This is the last moving piece of a robot's wrist: tools bolt to its front, and a reducer turns it from behind. Distances count back from the tool face.

- The front follows ISO 9409-1-40-4-M6: 50 mm rim, 25 mm centring recess, four M6 on a 40 mm circle and one 6 mm pin hole.
- A crossed roller bearing, 40 × 65 × 10 mm, lies from 15.5 to 25.5 mm. A shim for a 0.6 mm gap goes in front of its inner ring.
- A clamp disc meets the part at 23 mm, with six M5 screws on a 19 mm circle and two 3 mm pins on a 21 mm circle. The pins enter by 3.9 mm.
- A 50 mm lip seal runs between 8.5 and 13.5 mm.
- A 4 mm gauge pin must enter the rim from the side, ahead of the seal.
- Peak moments: 56 N m bending, 32 N m twisting.
- 400 needed yearly.

Tools come and go on the four M6 threads, a seal runs on the rim and a bearing ring is pressed on behind. One piece of C45 serves all three, turned so that rim, recess and bearing seat share one axis, and blackened against rust.

The part is 23 mm long. Its 50 mm rim runs from the tool face back to a shoulder at 14.9 mm, so the standard's rim is also the seal's track. The shoulder leaves the shim's 0.6 mm in front of the bearing. The 40 mm seat behind it stops at 23 mm, short of the ring's rear face, so the clamp disc can nip the ring before it seats.

No turning tool leaves a sharp corner between seat and shoulder. Even a 0.2 mm radius there would hold the shim, whose bore is 40.1 mm, about 0.07 mm off the shoulder. So the seat has a groove right against the shoulder, 0.5 mm wide and 0.3 mm deep. It is narrower than the shim is thick, so the seat still centres the shim. It must not cut into the shoulder itself, which is thin behind the M6 holes.

The M6 threads are 10.5 mm deep. Their drilled holes end 1.9 mm before the shoulder at full width, and a 118° drill's point takes 1.5 mm of that. The last 0.4 mm stays shut, so grease cannot come out through them, but they must not be drilled deeper. The M5 holes from behind stop 5 mm short of the front recess at full width, and 3.7 mm short at the point. The gauge hole sits 4.5 mm from the tool face, clear of the seal.

The part in FreeCAD (millimetres):

```python
"""Tool flange. z = 0 is the wrist's bend axis and z points to the tool: the tool face is z = 100, and distances from it count down."""

import math
import FreeCAD as App
import Part
from FreeCAD import Vector

FLANGE = 100
Y, Z = Vector(0, 1, 0), Vector(0, 0, 1)
PITCH = {3: 0.5, 4: 0.7, 5: 0.8, 6: 1, 8: 1.25, 10: 1.5, 12: 1.75, 16: 2}
FOUR = (45, 135, 225, 315)
SIX = range(30, 390, 60)
SHIM_BOUGHT = 1.2
SHIM_GAP = SHIM_BOUGHT / 2
WAVE_CUP = 21.4
WAVE_BOSS_CIRCLE = 19
WAVE_PIN, WAVE_PIN_L, WAVE_PIN_PROUD, WAVE_PIN_CIRCLE, WAVE_PIN_ANGLES = 3, 12, 3, 21, (0, 180)  # six M5 and two dowels join the reducer and the clamp disc to this part


def ring(z, circle, angles):
    """Points of a bolt circle."""
    return [Vector(circle / 2 * math.cos(math.radians(angle)), circle / 2 * math.sin(math.radians(angle)), z) for angle in angles]


def chamfered(points):
    """The corners of a turned profile (radius, z); a third number chamfers that corner."""
    corners = []
    for k, point in enumerate(points):
        here = Vector(point[0], 0, point[1])
        if len(point) == 3:
            for n in (k - 1, k + 1):
                r, z = points[n % len(points)][:2]
                corners.append(here + (Vector(r, 0, z) - here).normalize() * point[2])
        else:
            corners.append(here)
    return corners


def reamed(way, spots, d, depth):
    top = 0.5
    return [Part.makeCylinder(d / 2, depth + top, spot + way * top, way * -1) for spot in spots]


def tap_drill(d, depth):
    """Diameter and depth of the hole under a thread."""
    return math.ceil(round(d - PITCH[d], 2) * 10) / 10, depth + 2.5 * PITCH[d]


def tapped(way, spots, d, depth):
    core, deep = tap_drill(d, depth)
    return reamed(way, spots, d, depth) + reamed(way, spots, core, deep)


def zero_hole(way, spot):
    """One of a pair across an axis: the two pins of the mastering gauge enter both when the axis stands at zero."""
    return reamed(way, [spot], 4, 7)


SPLINE_6 = 50.5
SLIP = 0.005
ROLLER_X = 74.5
ROLLER_W = 10
CUP_6 = SPLINE_6 + WAVE_CUP
ISO_CIRCLE, ISO_RIM, ISO_RECESS, ISO_PIN = 40, 50, 25, 6  # ISO 9409-1-40-4-M6
ROLLER_END = ROLLER_X + ROLLER_W
HUB_X, HUB_R, HUB_SHOULDER = ROLLER_X + 2.5, 20 + SLIP, ROLLER_END + SHIM_GAP  # the roller bearing's inner ring is pressed onto this k5 seat, against its shim
RELIEF_W, RELIEF_DEPTH = 0.5, 0.3  # a groove in the seat keeps the turning tool's radius off the shim, and is narrower than the shim, which the seat centres
TOOL_FLANGE = [
    (0, HUB_X),
    (HUB_R, HUB_X, 0.5),
    (HUB_R, HUB_SHOULDER - RELIEF_W),
    (HUB_R - RELIEF_DEPTH, HUB_SHOULDER - RELIEF_W),
    (HUB_R - RELIEF_DEPTH, HUB_SHOULDER),
    (ISO_RIM / 2, HUB_SHOULDER, 0.3),
    (ISO_RIM / 2, FLANGE, 0.7),
    (ISO_RECESS / 2, FLANGE, 0.5),
    (ISO_RECESS / 2, FLANGE - 6),
    (0, FLANGE - 6),
]
TOOL_FLANGE_CUTS = (
    tapped(Z, ring(FLANGE, ISO_CIRCLE, FOUR), 6, 10.5)
    + reamed(Z, ring(FLANGE, ISO_CIRCLE, [90]), ISO_PIN, 8)
    + tapped(Z * -1, ring(HUB_X, WAVE_BOSS_CIRCLE, SIX), 5, 10)
    + reamed(Z * -1, ring(HUB_X, WAVE_PIN_CIRCLE, WAVE_PIN_ANGLES), WAVE_PIN, CUP_6 - WAVE_PIN_PROUD + WAVE_PIN_L - HUB_X)
    + zero_hole(Y * -1, Vector(0, -ISO_RIM / 2, FLANGE - 4.5))
)

corners = chamfered(TOOL_FLANGE)
profile = Part.Face(Part.makePolygon(corners + corners[:1]))
part = profile.revolve(Vector(0, 0, 0), Z, 360)
for hole in TOOL_FLANGE_CUTS:
    part = part.cut(hole)

result = part.removeSplitter()
Part.show(result)
```
